The cold plate of a water chiller is a 180 x 100 mm block of stainless 304 with a winding channel open at the top. Design its cover. Datum: centre of the block's top face.

- The channel is 6 mm wide, in eight passes with lands of 3 mm or more between them. Water must not leak out or cross from pass to pass.
- Pressure is 1 bar in service and 3 bar in the leak test.
- Eight M4 screws at x = ±27 and ±81, y = ±23 clamp the block through 6 mm holes. Each runs in a plastic bush with a 5.6 mm body and a 10 mm flange, which presses on the cover with 1.3 kN.
- A thermostat sits on the cover at x = 0, y = -23. Its M4 stud is 6 mm long and screws into the block.
- At most 3.5 mm of height is free.
- Water or 20% glycol wets it; copper and aluminium are excluded.
- Yearly need: 2,000.

Sealing between passes matters as much as sealing the rim, so the lid is brazed to every land. It is stainless 304 like the block, and the two expand alike in the furnace. A flat sheet with holes needs only a laser.

The sheet is 1.5 mm thick. Over the 6 mm channel at 3 bar the bending stress is 0.3 x 6² / (2 x 1.5²) = 2.4 MPa, so pressure hardly loads it. Each bush flange presses on a ring from 6 to 10 mm in diameter: 1,300 N / 50 mm² = 26 MPa, also low for this steel.

The outline matches the block, 180 x 100 mm, with 1 mm corners. Eight 6 mm holes continue those in the block and clear the bushes by 0.2 mm all round. A 5 mm hole at x = 0, y = -23 lets the thermostat's stud through. With 1.5 mm of lid, 4.5 mm of the stud is left to grip the block.

CAD program (FreeCAD, mm):

```python
"""Plate lid."""

import FreeCAD as App
import Part
from FreeCAD import Vector

M4_WIDE = 5
MODULE_PITCH = 54
MODULE_ROWS = 46
PLATE = (180, 100)
LID_T = 1.5
BUSH_HOLE = 6
MODULES = [(i * MODULE_PITCH, j * MODULE_ROWS / 2) for j in (-1, 1) for i in (-1, 0, 1)]
CLAMPS = [(i * MODULE_PITCH / 2, j * MODULE_ROWS / 2) for j in (-1, 1) for i in (-3, -1, 1, 3)]
PLATE_STAT = MODULES[1]


def rod(d, z0, z1, at):
    return Part.makeCylinder(d / 2, z1 - z0, Vector(at[0], at[1], z0))


def pad(size, z0, z1, r):
    """A rectangle with corners of radius r, extruded from z0 to z1."""
    w, h = size
    box = Part.makeBox(w, h, z1 - z0, Vector(-w / 2, -h / 2, z0))
    corners = [e for e in box.Edges if abs(e.Length - (z1 - z0)) < 1e-6]
    return box.makeFillet(r, corners)


def pierce(shape, places, d):
    return shape.cut([rod(d, -4, 4, p) for p in places])


lid = pad(PLATE, 0, LID_T, r=1)
lid = pierce(lid, CLAMPS, BUSH_HOLE)
lid = pierce(lid, [PLATE_STAT], M4_WIDE)

result = lid
Part.show(result)
```
